Closes the button-cell bay in the back of a toy's head. Datum: cells' axis height (z), head's middle (x), head's seam (y, rearward); mm.
- Head surface: superellipsoid centred at z +1.2, half axes 35.7 (x), 27.9 (y), 31.9 up and 22.4 down; exponent 2.1, but 3 in height below the centre. Be flush with it.
- Opening: 36 wide, z −9.7 to +8.9, with a round-ended bay 10.6 wide up to z +17.6. Its ledge is 1.5 under the surface.
- Below it, two catches at x ±6, 7.4 wide, reach 2.2 below z −9.4, between y 21.2 and 23.5.
- M2 nut in the head at z +11.2, outer face y 19.4. Over it a round pocket, 7.8 across, sinks through the ledge to y 23.4, and a hole that narrows from 3.6 to 2.5 leads on to the nut. Screw: M2 × 8, pan head 4 across, waisted to 1.5 for 5 under the head. It must stay on the door when undone.
- Cells: a row 21.6 long, rear edge at y 25.
- A fall from 0.85 m must not open it. 200,000 a year.

One screw should be enough, so the opposite edge hooks in. Two toes, 7 mm wide and 1.6 mm thick, reach 1.8 mm past the door's edge, 1.5 mm of it behind the head's shell, and the door swings shut on them.

It is an ABS moulding, 1.4 mm thick and curved with the head, with 0.3 mm round its edge. The screw sits in a 10 mm tab. The opening is 1.4 mm longer than the tab, so a fingernail can lift it.

The screw's head lies in a 4.6 mm well on a floor 1.2 mm thick, at y 23.4 to 24.6. That floor is tapped M2 after moulding. Driven home, the 3 mm of thread run through the nut and the waist lies in the door. Undone, the thread spins free in the 4 mm between nut and door, and the tapped hole keeps the screw from falling out.

A rib inside, 19.6 mm long, ends 0.3 mm from the cells and keeps the row in place. Whether toes and screw survive the fall is to be tested.

The model, in build123d:

```python
"""Cell door. Its hole is tapped M2, so that the waisted screw stays in it; it is moulded at the core size.
Here z counts from the floor under the toy: the cells' axis, the brief's z 0, lies at z 75."""

import math
from functools import cache
from build123d import *

FRONT, REAR = -1, 1
DRAFT = 0.7
RIB = 1.2
SCREW_D = 2
PILOT_D = 1.6
HEAD_Z, HEAD_X, HEAD_UP, HEAD_DOWN = 76.2, 35.1, 31.3, 21.8
HEAD_Y = {FRONT: 28.4, REAR: 27.3}
FULL_PLAN, FULL_UP, FULL_DOWN = 2.1, 2.1, 3.0
PLATE = 0.6
DOOR_W, DOOR_LOW, DOOR_TOP, DOOR_T, TAB_W, TAB_Z = 35.4, 65.6, 83.6, 1.4, 10, 86.2
DOOR_WELL_D = 4.6
DOOR_SCREW_Y = 24.6
TAB_Y = DOOR_SCREW_Y - RIB
TOE_X, TOE_W, TOE_Y, TOE_L, TOE_T, DOOR_GAP = 6, 7, 23.4, 1.8, 1.6, 0.3
CELL_D, CELL_H, CELLS = 11.6, 5.4, 4  # IEC LR44, on edge in one row
BAY_Z = 75
BAY_Y = 13.4
CELL_Y = BAY_Y + CELL_D / 2
FAR = 60


def tan(degrees):
    return math.tan(math.radians(degrees))


def seam(side, depth=0):
    """A plane along the seam that looks into that half; its y is the robot's z."""
    return Plane((0, side * depth, 0), x_dir=(-side, 0, 0), z_dir=(0, side, 0))


def half(solid, side):
    return solid & seam(side).location * Solid.make_box(2 * FAR, 3 * FAR, FAR, Plane((-FAR, -FAR, 0)))


def along_y(x, y, z, side):
    return Plane((x, y, z), x_dir=(0, 0, 1), z_dir=(0, side, 0))


def post(d, length, plane, draft=DRAFT):
    """A round post or hole that is d across on the plane and grows along its normal by the draft."""
    return Solid.make_cone(d / 2, d / 2 + length * tan(draft), length, plane) if draft else Solid.make_cylinder(d / 2, length, plane)


def oval(z, wide, deep, side, full=2):
    """A level superellipse; deep is its depth on that side, and it closes on the other."""
    points = []
    for k in range(24):
        c, s = math.sin(k * math.pi / 12), -side * math.cos(k * math.pi / 12)
        r = (abs(c) ** full + abs(s) ** full) ** (-1 / full)
        points.append(Vector(wide * r * c, deep * r * s, z))
    return Wire([Edge.make_spline(points, periodic=True, parameters=list(range(25)))])


def head_radii(level, side, upper, fade):
    return HEAD_X + level, HEAD_Y[side] + level - fade, (HEAD_UP if upper else HEAD_DOWN) + level, FULL_UP if upper else FULL_DOWN


@cache
def head_skin(level, side, fade=0):
    sections = []
    for degrees in range(-74, 87, 8):
        wide, deep, high, full = head_radii(level, side, degrees > 0, fade)
        c, s = math.cos(math.radians(degrees)), math.sin(math.radians(degrees))
        r = (c**full + abs(s) ** full) ** (-1 / full)
        sections.append(oval(HEAD_Z + high * r * s, wide * r * c, deep * r * c, side, FULL_PLAN))
    return half(Solid.make_loft(sections), side)


def door_prism(wider, higher=0):
    """The door's outline with its tab, from within the bay out through the back."""
    with BuildPart() as prism:
        with BuildSketch(seam(REAR, 17)):
            with Locations((0, (DOOR_LOW + DOOR_TOP) / 2)):
                RectangleRounded(DOOR_W + 2 * wider, DOOR_TOP - DOOR_LOW + 2 * wider, 0.8 + wider)
            with Locations((0, TAB_Z - TAB_W / 2 + higher)):
                SlotCenterToCenter(TAB_W, TAB_W + 2 * wider, rotation=90)
        extrude(amount=14)
    return prism.part


tapped = True

with BuildPart() as toes:  # they hook behind the shell
    with BuildSketch(*[Plane.YZ.offset(x) for x in (TOE_X, -TOE_X)]) as outline:
        low, top, back = DOOR_LOW - TOE_L, DOOR_LOW + TOE_T, TOE_Y - TOE_T
        Polygon((back, low), (TOE_Y - 0.3, low), (TOE_Y, low + 0.3), (TOE_Y, DOOR_LOW), (TOE_Y + 4, DOOR_LOW), (TOE_Y + 4, top), (back, top), align=None)
        for corner, r in (((TOE_Y, DOOR_LOW), DOOR_GAP), ((back, top), TOE_T)):
            fillet(outline.vertices().sort_by_distance(corner)[0], r)
    extrude(amount=TOE_W / 2, both=True)
with BuildPart() as door:
    add(door_prism(0) & head_skin(PLATE, REAR))
    add(head_skin(PLATE - DOOR_T, REAR), mode=Mode.SUBTRACT)
    add(post(DOOR_WELL_D + 2 * RIB + 0.2, 4, along_y(0, TAB_Y, TAB_Z, REAR)) & head_skin(PLATE - DOOR_T / 2, REAR))
    add(post(DOOR_WELL_D, 5, along_y(0, DOOR_SCREW_Y, TAB_Z, REAR), 2), mode=Mode.SUBTRACT)
    add(post(SCREW_D if tapped else PILOT_D, 3, along_y(0, TAB_Y - 1, TAB_Z, REAR), 0), mode=Mode.SUBTRACT)
    # a rib that keeps the cells down
    add(Solid.make_box(CELLS * CELL_H - 2, 4, RIB, Plane((1 - CELLS * CELL_H / 2, CELL_Y + CELL_D / 2 + DOOR_GAP, BAY_Z - RIB / 2))) & head_skin(PLATE - DOOR_T / 2, REAR))
    add([toe & head_skin(PLATE - DOOR_T / 2, REAR) for toe in toes.solids()])

result = door.part
```
